On top of a delivery robot's cabinet sits a cover, 2,000 a year, that shields the electronics from spills and lets a leaning head, 304 mm wide, sit low at the front. From the floor between the drive wheels (y rearward, z up, mm), it is screwed with M4 to a roof plate at (±96, −240) and (±96, −196), z = 1077, and to standoffs at (±110, 196, 1162); it starts above pillars at z = 1004, and leaves room for doors up to 1036 and for side panels up to 1094 that begin at y = −128, with a rear shell of the same height behind them. It takes an emergency stop button in a 22 mm hole at (135, −48), an upward camera at (0, 44) under a glued 40 mm pane, four microphones round (0, −36), a forward camera behind an oval pane at z = 1068 and a light strip on each shoulder, and a hand must reach plugs under the head at y = −162; units below reach 1121. The head stands on the roof plate by a steel bracket 104 mm wide, which passes through the cover between y = −230 and −175. Tapered silicone stoppers for 10 mm holes cover the four screws in the roof plate.

One ABS moulding, 3 mm thick, covers it all without a seam on top where a drink could enter. Its walls have 1° of draft and curve over an R100 shoulder to a flat top at z = 1171, above the tallest units and the camera and microphone bosses.

At the front the top sinks into a bowl, floor at 1095, which opens forward, so spilt liquid runs out under the head. A hole of 150 × 104 mm in it passes the head's bracket and admits a hand to the plugs, and a 10 mm upstand round the hole keeps liquid out.

Four screw wells reach down through the bowl to the roof plate; the stoppers keep liquid out of them. Two shallow ones at the rear stand on the standoffs.

Left open, the 4.5 mm holes under the two rear screws and the four 2 mm microphone holes would let a drink on the flat top seep in. So the screws' heads are bedded in neutral silicone, afresh each time the cover has been off, and a self-adhesive waterproof acoustic membrane, 0.3 mm thick, goes under each microphone hole. The microphones reach up to the underside of the top, so each membrane lies in a seat 8 mm wide and 0.3 mm deep.

The doorway, the oval's bevelled pocket and the light seats lie across the main pull, so slides form them. The lights sit in recesses 1.5 mm deep. The camera's hole also serves as the gate, which is then drilled out to 28 mm.

The part in CadQuery (millimetres):

```python
"""Crown."""

import math
import cadquery as cq

SIDES = (1, -1)
HALF_W, FRONT_Y, FRONT_R, CORNER_R = 240, -289, 1300, 86
BACK_Y, BACK_R = 68, 222  # where the round back begins, and its radius
WALL = 3
COVE_R = 1.5
CORNER_X, BACK_X = HALF_W - CORNER_R, HALF_W - BACK_R
CORNER_Y = FRONT_Y + FRONT_R - math.sqrt((FRONT_R - CORNER_R) ** 2 - CORNER_X**2)
BOW = math.asin(CORNER_X / (FRONT_R - CORNER_R))
CROWN_FOOT = 1004
SHOULDER_Z = 1096
SHOULDER_R = 100
CROWN_TOP = 1171
SEAM = 0.5
DOOR_MID, DOOR_H, DOOR_GAP, DOOR_CORNER_R, DOOR_EDGE_ANGLE = 687, 697, 2, 22, 55
PANEL_FRONT_Y = -128
PANEL_MID = 715
PANEL_H = 758
PANEL_CORNER_R = 22
PANEL_GAP = 1
RECESS_BEVEL, RECESS_LEDGE = (6, 1.9), 0.2  # the width and depth of the bevel round the panels; the moulds part at its outer ledge
UPPER_OVAL = (1068, 39, 23)
PANE_T, PANE_GAP, OVAL_BEVEL = 1.5, 0.3, (2.4, 1.3)  # the bevel's width and depth
LIGHT_Y, LIGHT_Z, LIGHT_H = 28, 1113, 20
LIGHT_END_ANGLE = 45
COLLAR_Z, COLLAR_HALF_W, COLLAR_R, COLLAR_BACK_Y = 1095, 224, 124, -80
COLLAR_EDGE_R = 4
UPSTAND_H = 10
UPSTAND_T = 2
STOP_AT = (135, -48)
PLATE_T = 5
ROOF_Z = 1072
ROOF_TOP = ROOF_Z + PLATE_T
CROWN_WELLS = [(96, -240), (96, -196)]
WELL_FLOOR = 3.6
CROWN_SCREW = (110, 196)  # the screw's head is bedded in neutral silicone, against spills
SKY_Y, SKY_PANE_D, SKY_HOLE_D, MIC_Y, DECK_BOSS_Z = 44, 40, 28, -36, 1160
MIC_SEAT = (8, 0.3)  # for a waterproof acoustic membrane under each microphone hole: diameter and depth
DECK_BOSSES = [(-26, SKY_Y), (26, SKY_Y), (-34, MIC_Y), (34, MIC_Y)]
NECK_HOLE = (-184, 150, 104)
CROWN_STANDOFF_L = 85
SEAT_T = 2.5
CROWN_SEAT = ROOF_TOP + CROWN_STANDOFF_L


def sind(angle):
    return math.sin(math.radians(angle))


def cosd(angle):
    return math.cos(math.radians(angle))


def tand(angle):
    return math.tan(math.radians(angle))


def mirrored(points):
    """Points on the +x side, then their twins on the -x side."""
    return [(side * p[0], *p[1:]) for side in SIDES for p in points]


def block(x, y, z):
    """A box between pairs of coordinates."""
    return cq.Workplane("XY", origin=(x[0], y[0], z[0])).box(x[1] - x[0], y[1] - y[0], z[1] - z[0], centered=False)


def facing(origin, normal):
    """A sketch plane with its x level, as seen from outside."""
    return cq.Plane(origin, cq.Vector(0, 0, 1).cross(cq.Vector(normal)), normal)


def rounded(plane, width, height, radius, at=(0, 0, 0)):
    """A rounded rectangle, placed in the coordinates of a plane."""
    return cq.Sketch().rect(width, height).vertices().fillet(radius).moved(cq.Location(plane) * cq.Location(at))


def loft(sections):
    return cq.Workplane("XY").placeSketch(*sections).loft(ruled=True)


def slab(plane, width, height, radius, depth, draft=0.0):
    """A rounded rectangle on a plane, drawn out along its normal; it widens by draft."""
    grow = depth * tand(draft)
    return loft([
        rounded(plane, width, height, radius),
        rounded(plane, width + 2 * grow, height + 2 * grow, radius + grow, (0, 0, depth))])


def at_points(points, z, body):
    """Copies of a body at points of one height."""
    return cq.Workplane("XY", origin=(0, 0, z)).pushPoints(points).eachpoint(lambda loc: body.moved(loc), True)


def pegs(points, z, d, length, draft=0.0):
    """Round bosses, wells or pins upward from their tips, which widen by draft."""
    if draft:
        return at_points(points, z, cq.Solid.makeCone(d / 2, d / 2 + length * tand(draft), length))
    return at_points(points, z, cq.Solid.makeCylinder(d / 2, length))


def bosses(points, z, screw, length):
    """Bosses for tapping screws, from their faces to the wall, cored all the way."""
    r, core = screw - 0.2, 0.39 * screw
    outside = cq.Solid.makeCone(r, r + length * tand(0.75), length)
    return at_points(points, z, outside.cut(cq.Solid.makeCone(core, core - length * tand(0.5), length)))


def plan(z, inset=0.0):
    """The body's outline at a height, set in all round."""
    r, w, half = CORNER_R - inset, HALF_W - inset, (BOW + math.pi / 2) / 2
    front = lambda side, a: (side * (CORNER_X + r * math.sin(a)), CORNER_Y - r * math.cos(a))
    back = lambda side, a: (side * (BACK_X + (BACK_R - inset) * cosd(a)), BACK_Y + (BACK_R - inset) * sind(a))
    return (
        cq.Workplane("XY", origin=(0, 0, z))
        .moveTo(*front(-1, BOW))
        .threePointArc((0, FRONT_Y + inset), front(1, BOW))
        .threePointArc(front(1, half), (w, CORNER_Y))
        .lineTo(*back(1, 0))
        .threePointArc(back(1, 45), back(1, 90))
        .lineTo(*back(-1, 90))
        .threePointArc(back(-1, 45), back(-1, 0))
        .lineTo(-w, CORNER_Y)
        .threePointArc(front(-1, half), front(-1, BOW))
        .close()
        .val()
    )


def hull(levels, smooth=False):
    """The plan lofted through (height, inset) levels."""
    return cq.Workplane(obj=cq.Solid.makeLoft([plan(*level) for level in levels], not smooth))


def creases(part, low):
    """The edges at which two faces meet at an angle, as far as their middles lie above a height."""
    def is_crease(edge):
        at = edge.positionAt(0.5)
        if at.z <= low:
            return False
        pair = edge.ancestors(part.val(), "Face").Faces()
        return len(pair) == 2 and math.degrees(pair[0].normalAt(at).getAngle(pair[1].normalAt(at))) > 3

    return part.edges().filter(is_crease)


def wells(places, floor, d):
    """Screw wells from their floor outward."""
    return pegs(places, floor, d, 70, 1.5)


def screw_holes(places, z, d):
    return pegs(places, z - 6, d, 12)


def doorway():
    """The outline of both doors, grown by their gap, as a body that runs out through the corners."""
    normal = cq.Vector(sind(DOOR_EDGE_ANGLE), -cosd(DOOR_EDGE_ANGLE), 0)
    plane = facing(cq.Vector(CORNER_X, CORNER_Y, DOOR_MID) + normal * CORNER_R, normal)
    size = (400 + 2 * DOOR_GAP, DOOR_H + 2 * DOOR_GAP, DOOR_CORNER_R + DOOR_GAP)
    return (
        loft([rounded(plane, *size, (-200, 0, rise)) for rise in (-170, 250)])
        .intersect(block((0, 500), (-500, -205), (0, 1300)))
        .mirror("YZ", union=True)
    )


def panel_outline(gap):
    """The side panels' outline, grown by gap, as a body that runs across the robot and out at its back."""
    return slab(facing((-500, PANEL_FRONT_Y + 350, PANEL_MID), (1, 0, 0)), 700 + 2 * gap, PANEL_H + 2 * gap, PANEL_CORNER_R + gap, 1000)


def recess_bevel(inset):
    """The bevel that leads in to the panels, in a wall of that inset: along their top and round the front corners."""
    (wide, deep), edge = RECESS_BEVEL, PANEL_MID + PANEL_H / 2 + PANEL_GAP
    rows = [(-1, deep + (deep - RECESS_LEDGE) / wide), (wide, RECESS_LEDGE)]
    sections = []
    for grow, depth in (*rows, (wide, -60)):
        z, front = edge + grow, PANEL_FRONT_Y - PANEL_GAP - grow
        plane = facing((HALF_W - inset(z) - depth, 0, z), (cosd(1), 0, sind(1)))
        sections.append(rounded(plane, 400, 200, PANEL_CORNER_R + PANEL_GAP + grow, (front + 200, -100, 0)))
    levels = [(edge + grow, inset(edge + grow) + depth) for grow, depth in rows]
    return (
        loft(sections)
        .intersect(block((0, 500), (-500, 0), (0, 1300)))
        .mirror("YZ", union=True)
        .union(block((-290, 290), (0, 400), [z for z, _ in levels]).cut(hull(levels)))
    )


def oval_opening(size, inset):
    """A pocket with a bevelled rim, and the window in its floor."""
    (z, w, h), (wide, deep) = size, OVAL_BEVEL
    floor_y, foot = FRONT_Y + inset + PANE_T + 0.2, PANE_T + 0.3 - deep
    floor = facing((0, floor_y, z), (0, -1, 0))
    rows = ((0, PANE_GAP), (foot, PANE_GAP), (foot + deep, PANE_GAP + wide), (90, PANE_GAP + wide + 1.5))
    pocket = loft([rounded(floor, w + 2 * grow, h + 2 * grow, h / 2 - 0.5 + grow, (0, 0, rise)) for rise, grow in rows])
    return pocket.union(slab(facing((0, floor_y + 5, z), (0, -1, 0)), w - 7, h - 7, h / 2 - 4, 6, 1))


def crown_inset(z):
    return (z - CROWN_FOOT) * tand(1) + (SHOULDER_R - math.sqrt(SHOULDER_R**2 - (z - SHOULDER_Z) ** 2) if z > SHOULDER_Z else 0)


def crown_body(wall):
    """A drafted wall that curves in over the shoulder to the flat top."""
    low, top = CROWN_FOOT - 10 - wall, CROWN_TOP - wall
    inset = lambda z: crown_inset(z) + wall * math.hypot(1, crown_inset(z + 0.5) - crown_inset(z - 0.5))
    heights = [low + (top - low) * k / 14 for k in range(15)]
    return hull([(z, inset(z)) for z in heights], smooth=True).faces(">Z").edges().fillet(14 - wall)


def collar(wall):
    """The bowl in which the head sits; it opens to the front."""
    return (
        block((-COLLAR_HALF_W - wall, COLLAR_HALF_W + wall), (-600, COLLAR_BACK_Y + wall), (COLLAR_Z - wall, 1500))
        .edges("not(<Y or >Z)")
        .fillet(COLLAR_R + wall)
    )


def neck_hole(out):
    """The hole under the head, or so far out from it; a hand reaches the neck's sockets through it."""
    y, width, length = NECK_HOLE
    plane = cq.Plane((0, y, COLLAR_Z), (1, 0, 0), (0, 0, 1))
    sections = []
    for rise in (-10, 45):
        grow = out - (rise - UPSTAND_H) * tand(0.5)
        sections.append(rounded(plane, width + 2 * grow, length + 2 * grow, 8 + grow, (0, 0, rise)))
    return loft(sections)


def crown_skin():
    body = crown_body(0).cut(collar(0))
    return (
        creases(body, COLLAR_Z - 10).fillet(COLLAR_EDGE_R)
        .union(neck_hole(UPSTAND_T).intersect(collar(1)).cut(collar(-UPSTAND_H)))
        .cut(wells(mirrored(CROWN_WELLS), ROOF_TOP + WELL_FLOOR, 9.5))
        .cut(wells(mirrored([CROWN_SCREW]), CROWN_SEAT + SEAT_T, 8))
        .cut(pegs([(0, SKY_Y)], CROWN_TOP - PANE_T, SKY_PANE_D + 2 * PANE_GAP, 5))
    )


def crown_room():
    room = crown_body(WALL).cut(collar(WALL)).cut(pegs(mirrored(CROWN_WELLS), ROOF_TOP, 14, 32, 1.5))
    return (
        creases(room, COLLAR_Z - 10).fillet(COVE_R)
        .cut(pegs(mirrored([CROWN_SCREW]), CROWN_SEAT, 13, 8, 2))
        .cut(bosses(DECK_BOSSES, DECK_BOSS_Z, 2.9, 10))
    )


def crown_trim():
    return (
        block((-500, 500), (-500, 500), (0, CROWN_FOOT + SEAM))
        .union(doorway())
        .union(panel_outline(PANEL_GAP))
        .union(recess_bevel(crown_inset))
    )


def light_outline(gap):
    """A strip along the shoulder, which runs round the back corner."""
    end = BACK_Y + BACK_R * sind(LIGHT_END_ANGLE)
    return slab(facing((150, (LIGHT_Y + end) / 2, LIGHT_Z), (1, 0, 0)), end - LIGHT_Y + 2 * gap - 0.8, LIGHT_H + 2 * gap - 0.8, max(3 + gap, 1), 170, 0.5)


def light_opening():
    return light_outline(PANE_GAP).cut(crown_body(PANE_T)).union(light_outline(-4))


microphones, (seat_d, deep) = [(u, MIC_Y + v) for u in (-16, 16) for v in (-16, 16)], MIC_SEAT
light = light_opening()

result = (
    crown_skin()
    .cut(crown_room())
    .cut(crown_trim())
    .cut(screw_holes(mirrored(CROWN_WELLS), ROOF_TOP + 1, 4.5))
    .cut(screw_holes(mirrored([CROWN_SCREW]), CROWN_SEAT, 4.5))
    .cut(screw_holes([STOP_AT], CROWN_TOP, 22.4))
    .cut(screw_holes([(0, SKY_Y)], CROWN_TOP, SKY_HOLE_D))
    .cut(screw_holes(microphones, CROWN_TOP, 2))
    .cut(pegs(microphones, CROWN_TOP - WALL + deep - 2, seat_d, 2))  # the membranes' seats
    .cut(neck_hole(0))
    .cut(oval_opening(UPPER_OVAL, crown_inset(UPPER_OVAL[0])))
    .cut(light)
    .cut(light.mirror("YZ"))
)
```
